The rescue basket on a toy robot's arm hides a gripper, which swings out to serve as the hand. Please design the gripper.

It turns between two lugs whose inner faces are 9.4 mm apart. Each lug has a fixed pin of 3.26 mm, 2.6 long, pointing inwards, and can spring out a little. The gripper should snap onto them and keep its angle by friction.

Folded away, it lies inside the basket. From the pivot there are 24.6 mm to the wall that it points at, 16 mm to the floor on one side and 14.5 mm to the open mouth on the other.

It carries a toy of up to 20 g, hung on a peg or hook no thicker than 7 mm. Play is indoors, by children of five and up. We make 100,000 sets a year with one gripper each.

The folded length decides the size. A ring of 9.6 mm radius, centred 14 mm from the pivot, reaches 23.6 mm and stops 1 mm short of the wall. Its 7.6 mm bore takes the 7 mm peg, and a 1.6 mm slit parts the outer rim at the tip. If the slit ran into the bore, a hook thinner than 1.6 mm would drop out when the hand points down. So it starts 5.4 mm from the ring's centre, which leaves the inner rim closed and about 1.5 mm thick.

A 20 g toy at 14 mm asks only 0.2 × 14 = 2.8 N·mm. To hold that, a raised ring round each eye stands 0.32 mm out into a gap of 0.2 mm, so each lug stays sprung by 0.12 mm. The eyes are 3.2 mm, slightly tight on the pins, and a ramped groove leads each pin in. The hold is to be tested.

A solid ring 9 mm wide would sink as it cools. It is thinned to a 2 mm web between an inner and an outer rim. All of this draws along the pivot, so the piece is injection moulded in ABS in a plain two-plate mould, parted on its middle plane.

The part in CadQuery (millimetres):

```python
"""Basket claw."""

import math
import cadquery as cq

DRAFT = 1.0
PIVOT_D = 3.2
PIVOT_L = 2.6
PIVOT_GAP = 0.2
PIVOT_BARB = 0.7
THROAT = 0.02  # how far each lip of an eye stands in over its hole
SQUEEZE = 0.12  # how far each cheek of a fork is sprung out by the link between them
CLAW_R, CLAW_HALF, CLAW_ROOT_HALF = 9.6, 4.5, 2.2
CLAW_REACH = 14.0


def eye(face, reach, diameter=PIVOT_D, depth=PIVOT_L):
    """The hole for a trunnion, and a groove from -x that rises to a barb and narrows to less than the trunnion,
    so that the hole wraps it by more than half over its whole length."""
    radius, tip = diameter / 2, PIVOT_GAP - PIVOT_L
    hole = cq.Workplane("XZ", origin=(0, depth - face, 0)).circle(radius).extrude(depth + 0.7)
    funnel = [(0, radius - THROAT), (-radius, radius - THROAT), (-reach, radius + 0.3), (-reach - 2, radius + 0.3)]
    ramp = [(0, tip + PIVOT_BARB), (radius, tip + PIVOT_BARB), (reach, tip - 0.1), (reach + 2, tip - 0.1), (reach + 2, 0.7), (0, 0.7)]
    groove = (
        cq.Workplane("XZ")
        .polyline(funnel + [(x, -z) for x, z in funnel[::-1]])
        .close()
        .extrude(10)
        .intersect(cq.Workplane("XY").polyline([(-u, -face - v) for u, v in ramp]).close().extrude(5, both=True))
    )
    return hole.union(groove)


def claw(reach, root_r, root_half):
    """Half of a ribbed ring, its outer rim slit at the tip, on a flat neck; folded, it points to +z."""
    web, grip = 1.0, 3.8
    half_ring = [(grip, 0), (grip + 0.1, CLAW_HALF), (grip + 1.5, CLAW_HALF), (grip + 1.7, web), (CLAW_R - 1.9, web), (CLAW_R - 1.7, CLAW_HALF),
        (CLAW_R - 0.15, CLAW_HALF), (CLAW_R, 0)]
    ring = (
        cq.Workplane("XY", origin=(0, 0, reach))
        .polyline([(r, -y) for r, y in half_ring])
        .close()
        .revolve(360, (0, 0, 0), (0, 1, 0))
        .edges(cq.selectors.RadiusNthSelector(-2))
        .fillet(0.6)
    )

    # the neck's sides run tangent to the round root
    top_x, top_z = 4.6, reach - 7
    lean = math.acos(root_r / math.hypot(top_x, top_z)) - math.atan2(top_z, top_x)
    root_x, root_z = root_r * math.cos(lean), -root_r * math.sin(lean)
    neck = (
        cq.Workplane("XZ")
        .polyline([(root_x, root_z), (top_x, top_z), (-top_x, top_z), (-root_x, root_z)])
        .close()
        .extrude(root_half, taper=2)
        .cut(cq.Workplane("XZ", origin=(0, 0, reach)).circle(CLAW_R - 1).extrude(9, both=True))
    )

    low, high = reach + grip + 0.4, reach + CLAW_R - 0.8
    pad = cq.Workplane("XZ", origin=(0, 0, (low + high) / 2)).rect(4.8, high - low).extrude(CLAW_HALF - 0.1, taper=DRAFT)

    # the inner rim stays closed, to keep a thin hook in
    low, high = reach + grip + 1.6, reach + CLAW_R + 1
    spread = 2 * 5 * math.tan(math.radians(DRAFT))
    slit = (
        cq.Workplane("XZ", origin=(0, 0, (low + high) / 2))
        .rect(1.6, high - low)
        .workplane(offset=5)
        .rect(1.6 + spread, high - low + spread)
        .loft(ruled=True)
    )
    return ring.union(neck).union(pad).cut(slit)


boss = cq.Workplane("XZ").circle(3.3).extrude(CLAW_HALF, taper=DRAFT)
# a land round the pivot that springs the fork's cheek out, which takes up tolerance and wear
rubbing_ring = cq.Workplane("XZ").circle(3).extrude(CLAW_HALF + PIVOT_GAP + SQUEEZE)

result = (
    claw(CLAW_REACH, 3.3, CLAW_ROOT_HALF - 0.2)
    .union(boss)
    .union(rubbing_ring)
    .cut(eye(CLAW_HALF, 3.3, depth=CLAW_HALF - 0.7))
    .mirror("XZ", union=True)
)
```
